While a film carriage climbs, a photocell on its head looks for the top of the load. This part holds the photocell.

Datum: the axis of a vertical roller shaft, at the head's top face.
- The shaft's end has an M6 thread on the datum axis, 12 deep, under the 6 mm head. A screw there already holds the shaft and may hold this part too; no other hole is free.
- Photocell: 50 wide, 26 high and 18 deep, 35 g, looking sideways toward the load. Its back lies 17 in front of the axis, its middle 45 above the head. Its two M3 holes are at that height, 18 inboard and 6 outboard.
- A round brake plate, 116 across, is centred 46 inboard and 74 behind the axis.
- Load: a 20 N tug on the lead.
- 200 a year, indoors.

With only one screw to share, the bracket is an angle: a foot under the shaft's screw and an upright leaf behind the photocell. It is laser-cut from 2 mm S235, bent once and powder-coated.

The leaf is 48 mm wide, 1 mm short of the photocell on either side, and rises 58 mm, level with its top. A 20 N tug at 45 mm bends it with 900 / (48 x 2² / 6) = 28 N/mm², so 2 mm is enough.

The foot reaches 13 mm behind the screw, which gives the head a full seat and stays about 7 mm clear of the brake plate. Its 6.6 mm hole takes the M6 screw. Two 3.4 mm holes in the leaf take M3 screws through the photocell.

Nothing but the screw's clamping keeps the bracket from turning. I accept that: the fitter squares the photocell to the load before tightening.

The model, in build123d:

```python
"""Photocell bracket, in the machine's coordinates: the datum lies at (152, 266, 612), +x is outboard and +y is behind."""

from build123d import *

CLEAR = {3: 3.4, 4: 4.5, 5: 5.5, 6: 6.6, 8: 9, 10: 11}
HEAD_TOP = 612
GUIDES = [(98, 266), (152, 266)]
EYE_AT, EYE, EYE_HOLES = (152, 249, 657), (50, 18, 26), [(-18, 0), (6, 0)]
HUNG = (Align.CENTER, Align.CENTER, Align.MAX)


def level(z):
    return Plane.XY.offset(z)


def drill(plane, spots, d, depth):
    with Locations(plane), Locations(*spots):
        Cylinder(d / 2, depth, align=HUNG, mode=Mode.SUBTRACT)


def folded(plane, corners, thick, radius):
    """The edge of a bent sheet, through the corners of its middle line."""
    with BuildSketch(plane) as edge:
        with BuildLine():
            FilletPolyline(*corners, radius=radius + thick / 2)
        trace(line_width=thick)
    return edge.sketch.clean()


x, y, z = EYE_AT
with BuildPart() as bracket:
    extrude(folded(Plane.YZ.offset(x), [(y + 1, z + EYE[2] / 2), (y + 1, HEAD_TOP + 1), (y + 30, HEAD_TOP + 1)], 2, 2), amount=EYE[0] / 2 - 1, both=True)
    drill(level(HEAD_TOP + 2), GUIDES[1:], CLEAR[6], 2)
    drill(Plane.XZ.offset(-y), [(x + u, z + v) for u, v in EYE_HOLES], CLEAR[3], 2)

result = bracket.part
```
